The pump and valves of a vacuum lifter sit in an open tray, 260 mm wide, with a back wall 138 mm high, ends 140 mm high, each with five 60 x 5 mm vents, and a low front lip whose face is 193 mm before the wall's rear face; this part closes its front and top. Measured from the tray's middle and underside, M4 nuts wait in the lip at 40 and 118 mm to either side, 9 mm up, and in the wall at 80 mm to either side, 129 mm up. The front carries a rocker switch, a battery meter, two gauges and a lamp, in a row 115 mm up at -104, -68, -20, 30 and 80 mm, and a hand control with magnets in its back is parked on top. It must shed rain, come off for service, and suit 200 a year.

The parked hand control decides the material: its magnets need steel, so the cover is 2 mm DC01.

One laser blank with two folds makes front, top and a 20 mm hem that hooks down behind the tray's wall. The rear joint then faces down, and rain runs off past it. At 197.5 mm deep over the hem and 142 mm high, the cover lies against the lip and on the ends' upper edges, and its hem stands 0.5 mm behind the wall. At 197 mm there would be no room to slip it on: front and hem would stand 193 mm apart inside, just as deep as the tray, and the powder coat on both parts takes about 0.3 mm, besides the folds' tolerance. The screws take up the play and draw the front to the lip. The tray has its own ends, so the cover needs none, and no corner has to be welded.

Four 4.8 mm holes along the front's lower edge and two in the hem meet the tray's nuts; with six screws out and the panel's leads and hoses unplugged, it lifts off.

The laser also cuts the panel: 13 x 19.2 mm for the switch, 27.2 x 17.2 mm for the meter, and three 22.4 mm holes for gauges and lamp. The top stays closed to shed rain: even one 20 x 6 mm vent there would let some in. The ten vents in the tray's ends, with 26 times that area, stay open for the pump's heat. Powder coat protects the sheet outdoors.

The model, in FreeCAD:

```python
"""Control cover. Z = 0 is the tray's underside, Y = 0 the rear face of its wall, and the front looks toward -Y; only PANEL_Z counts from 28 mm lower."""

import FreeCAD as App
import Part
from FreeCAD import Vector

CONTROL_BOX, BATTERY_BOX = (260, 195, 142, 28), (254, 110, 115, 40)
SHEET = 2
SHEET_R = 2
LIP = 20
COVER_SCREWS, COVER_SCREW_Z = {CONTROL_BOX: (-118, -40, 40, 118), BATTERY_BOX: (-115, 115)}, 9
COVER_HOLE = 4.8
HEM_SCREWS, HEM_SCREW_DOWN = (-80, 80), 13
HEM_PLAY = 0.5  # between hem and wall, for the powder coat on both parts and the folds' tolerance
PANEL_Z = 143
SWITCH_X, METER_X, GAUGE_X, LAMP_X = -104, -68, (-20, 30), 80
SWITCH_CUT, METER_CUT, PANEL_HOLE = (13, 19.2), (27.2, 17.2), 22.4  # IEC 60947-5-1 panel holes
X, Y = Vector(1, 0, 0), Vector(0, 1, 0)


def fillet_bends(shape, corners, r):
    """Rounds the edges along X that pass through the given (y, z) corners."""
    edges = [e for e in shape.Edges
             if any(e.CenterOfMass.distanceToPoint(Vector(0, y, z)) < 0.01 for y, z in corners)]
    return shape.makeFillet(r, edges)


def cover_holes(box):
    _, depth, height, _ = box
    return [Part.makeCylinder(COVER_HOLE / 2, SHEET + 1, Vector(x, SHEET + HEM_PLAY, height - HEM_SCREW_DOWN), -Y) for x in HEM_SCREWS]


def cover(box):
    """Front, top and a hem behind the tray's wall."""
    width, depth, height, _ = box
    t = SHEET
    outer = [(-depth, height), (t + HEM_PLAY, height)]
    inner = [(HEM_PLAY, height - t), (t - depth, height - t)]
    section = [(-depth, 0), *outer, (t + HEM_PLAY, height - LIP), (HEM_PLAY, height - LIP), *inner, (t - depth, 0)]
    points = [Vector(-width / 2, y, z) for y, z in section]
    lid = Part.Face(Part.makePolygon(points + points[:1])).extrude(X * width)
    lid = fillet_bends(lid, outer, SHEET_R + t)
    lid = fillet_bends(lid, inner, SHEET_R)
    screws = [Part.makeCylinder(COVER_HOLE / 2, t, Vector(x, -depth, COVER_SCREW_Z), Y) for x in COVER_SCREWS[box]]
    return lid.cut(screws + cover_holes(box))


def panel_cuts(y, z):
    """Openings for switch, meter, gauges and lamp, along X."""
    cuts = []
    for x, (w, h) in ((SWITCH_X, SWITCH_CUT), (METER_X, METER_CUT)):
        cuts.append(Part.makeBox(w, SHEET, h, Vector(x - w / 2, y, z - h / 2)))
    for x in (*GAUGE_X, LAMP_X):
        cuts.append(Part.makeCylinder(PANEL_HOLE / 2, SHEET, Vector(x, y, z), Y))
    return cuts


_, depth, _, low = CONTROL_BOX
lid = cover(CONTROL_BOX).cut(panel_cuts(-depth, PANEL_Z - low))

result = lid
Part.show(result)
```
